Each carriage of a toy train has two upright dowels over which a child stacks a block and then a roof.

- Foot: a blind hole in the beech chassis, 8 mm across and 14 mm deep. An axle hole passes 1.4 mm from its wall, so it cannot grow.
- Block: 35 mm high. Roof: 8 mm thick. Both have 9.3 mm holes and rest one on the other on the deck.
- The tip has to show above the roof, so that a toddler can find the holes.
- With the stack off, a child may pull 90 N sideways at the tip, or upward.
- The chassis wood bears about 10 MPa at the hole's wall.
- 80,000 a year; damp hands and mouths.

The hole limits the thickness, so the dowel is 7.9 mm beech rod with 0.1 mm left for glue. Its length adds up to 14 + 35 + 8 + 3 = 60 mm, the last 3 mm being the tip above the roof. The stack's holes are 1.4 mm looser, so nothing should bind.

Bending is the tight spot. A pull of 90 N at the tip, 46 mm above the deck, gives 90 x 46 / 48.4 mm³ = 86 MPa, against about 110 MPa for clear beech. The rod must be picked for straight grain. The hole's wall alone would see about 21 MPa, so the glue has to share the load; samples must prove that. Straight up, the glue carries only about 0.3 MPa.

The rod is sawn to length and its ends turned: a 1.5 mm radius at the tip to guide the holes, and a 0.5 mm chamfer at the foot. The exposed part is varnished.

The model, in CadQuery:

```python
"""Stacking dowel."""

import cadquery as cq

DOWEL_D = 8
TIP_R = 1.5
DOWEL_PROUD = 3
DOWEL_SOCKET = 14
GLUE_GAP = 0.1  # a glued stem is this much thinner than its named size, which is its hole's
LEAD_IN = 0.5  # chamfer where a turned piece enters its hole
BLOCK_H = 35
ROOF_T = 8
DOWEL_L = DOWEL_SOCKET + BLOCK_H + ROOF_T + DOWEL_PROUD
hole_d = DOWEL_D
length = DOWEL_L
tip_r = TIP_R

result = (
    cq.Workplane("XY")
    .circle((hole_d - GLUE_GAP) / 2)
    .extrude(length)
    .faces(">Z")
    .edges()
    .fillet(tip_r)
    .faces("<Z")
    .edges()
    .chamfer(LEAD_IN)
)
```
